This part bolts a cabinet door shut when the key is turned a quarter turn.

Datum: the lock's axis.
- Lock plug: ends in a 7 mm square, 1.8 mm long, with an M5 tapped hole in its end. A button-head screw, 9.5 mm across its head, holds the part on.
- Door post: a 20 mm wide tube beside the lock, its edges 18 and 38 mm from the axis. When shut, the part lies 0.6 mm behind the post's rear face.
- When open, it must clear the post completely.
- A casual pull on the door puts 50 N on it at the post's edge.
- Indoor workshop, some damp. 200 a year.

The tongue reaches 36 mm from the axis, so it laps the post by 18 mm and stops 2 mm short of its far edge. It is 16 mm wide. Turned a quarter, it extends only 8 mm toward the post and clears it by 10 mm.

The hole is a 7.2 mm square, which slips over the plug and carries the turning force. At 2 mm thick the cam stands 0.2 mm proud of the square, so the screw clamps it and it can't rattle.

The weakest section is beside the hole, where 8.8 mm of width remains. There 50 N × 14.4 mm / 5.87 mm³ = 123 MPa, about half the yield of S235.

Laser cutting makes the outline and the square in one go. Zinc plating resists damp and adds little to the hole's fit.

The part in CadQuery (millimetres):

```python
"""Lock cam."""

import cadquery as cq

CAM_L = 36
CAM_W = 16
CAM_T = 2
CAM_SQUARE = 7

square = (
    cq.Workplane("XY")
    .rect(CAM_SQUARE + 0.2, CAM_SQUARE + 0.2)
    .extrude(CAM_T)
    .edges("|Z")
    .fillet(0.3)
)

cam = (
    cq.Workplane("XY")
    .center(CAM_L / 2 - CAM_W / 4, 0)
    .slot2D(CAM_L + CAM_W / 2, CAM_W)
    .extrude(CAM_T)
    .cut(square)
)

result = cam
```
